We have a steam leak to close. A sheet-metal trough that houses a wet gear wheel is open at its outer end. The end is the bare edge of 2 mm sheet: 544 wide outside, with its underside at z = 0 and its sides 66 high. Along the top, 30 mm flanges turn outward, and a seal on them closes the 2 mm up to the cover. The wheel is sprung, and its teeth can swing out to 3.6 mm short of the end. A 4 mm cover folds down over the end and, once bolted, stands 4 mm from that edge. The cover is 604 wide, reaches down to z = −5, and its bend starts at z = 64, with an inside radius of 4.

Steam and splashes come at up to 70 °C, with hardly any pressure. The cover is pulled straight off the end for service, and whatever you design should come away with it. 40 a year.

A raw sheet edge seals well if it sinks into something soft, so this is a pad of closed-cell foam glued inside the cover. It comes away with the cover and needs no groove.

Free, the pad is 6 mm thick. Closing to the 4 mm gap squeezes it by a third, which takes up a wavy edge without much force on the bolts.

It is a plain rectangle, 560 × 73 mm, and not a frame. That leaves no narrow strips to tear, and it also covers the open end from splashes. It stands 2 mm into the trough, where the wheel's teeth still clear it by 1.6 mm. It overlaps the trough by 8 mm on each side and 5 mm below, so it needn't be placed exactly.

The top goes up to the cover's underside at z = 68, and the pad is glued in with its top edge pushed against it. If it stopped at z = 64, where the cover's bend begins, the foam would lie flat, but a channel 4 mm high and 4 mm deep would stay open at both ends of the cover, and steam would escape through it. The price is that the pad's square corner meets the bend; the foam is soft, and gives the 1.7 mm that this takes.

The model, in FreeCAD:

```python
"""Lid gasket. x = 0 is the cover's inner face; z = 0 is the cover's top, 72 above the trough's underside."""

import FreeCAD as App
import Part
from FreeCAD import Vector

WHEEL_BOX_Y = 272
LID_T = 4
LID_SKIRT = 77
FOAM_FREE = 1.5  # free thickness of the lid's foam seals over their gaps


def both(half):
    return (-half, half)


def block(x, y, z):
    """A box over a span of each axis."""
    size = [abs(b - a) for a, b in (x, y, z)]
    return Part.makeBox(*size, Vector(min(x), min(y), min(z)))


x = (-FOAM_FREE * LID_T, 0)
y = both(WHEEL_BOX_Y + 8)
z = (-LID_SKIRT, -LID_T)  # up to the cover's underside; the soft corner gives to the bend

result = block(x, y, z)
Part.show(result)
```
